- Rear member of the welded deck frame of a tracked orchard sprayer; it closes the frame and carries the fan unit.
- Datum: the middle of the member's length, at mid-height.
- Side members: 40 x 40 mm square tube, outer faces 900 mm apart. The corners must be flush on top, below and outside.
- Fan unit: 45 kg, flat against the rear face, held by four M8 bolts at 255 and 350 mm each side of the middle, at mid-height. Nuts go on from the front. The fan's top is tied to the machine 500 mm higher.
- Two upright plates, 10 mm thick, support the member from below at 290 to 300 mm each side.
- Jolts of 3 g: 1.32 kN from the fan.
- Mud, rain and pesticide.
- 400 a year.

The member has to continue the side tubes' section around the corner, so it is the same 40 mm square tube in S235, with a 3 mm wall. It is 900 mm long at the rear face and mitred at 45 degrees. The corners then close without open tube ends where spray could collect.

Stress is low. The bolts lie at most 55 mm from a supporting plate, so even 660 N there gives 660 x 55 / 4860 mm³ = 7.5 MPa.

Clamping is the real problem: an M8 bolt tightened across a hollow tube pulls its walls in. The four cross holes are therefore 13.2 mm, to take a welded sleeve of 13 mm that carries the clamp force. They lie at mid-height, where they cost almost no bending strength. A saw and a drilling jig make the whole piece.

The part in OpenSCAD (millimetres):

```openscad
// Rear tube.
//
// x runs along the tube's axis from its left end, +y points to the machine's front, z up; the brief's datum is at x = 450.

$fn = 96;

WELD_GAP = 0.1;
DECK_W = 900;
TUBE = 40;
TUBE_WALL = 3;
TUBE_R = 4;
CRUSH_D = 13;  // sleeves where bolts pass through the deck's tubes
FAN_BOLT_Y = [-350, -255, 255, 350];
CRUSH_HOLE = CRUSH_D + 2 * WELD_GAP;
length = DECK_W;
size = TUBE;
eps = 0.01;

module rounded_rectangle(w, h, r) {
    offset(r = r)
        square([w - 2 * r, h - 2 * r], center = true);
}

module box_section(w, h, wall, r = TUBE_R) {
    difference() {
        rounded_rectangle(w, h, r);
        rounded_rectangle(w - 2 * wall, h - 2 * wall, r - wall);
    }
}

// The tube's plan, with both ends mitred at 45 degrees
module mitred_outline() {
    polygon([
        [-eps, -size / 2 - eps],
        [length + eps, -size / 2 - eps],
        [length - size - eps, size / 2 + eps],
        [size + eps, size / 2 + eps]
    ]);
}

difference() {
    intersection() {
        translate([-eps, 0, 0])
            rotate([90, 0, 90])
                linear_extrude(length + 2 * eps)
                    box_section(size, size, TUBE_WALL);
        linear_extrude(2 * size, center = true)
            mitred_outline();
    }
    for (y = FAN_BOLT_Y)
        translate([DECK_W / 2 + y, 0, 0])
            rotate([-90, 0, 0])
                cylinder(h = TUBE + 2 * eps, d = CRUSH_HOLE, center = true);
}
```
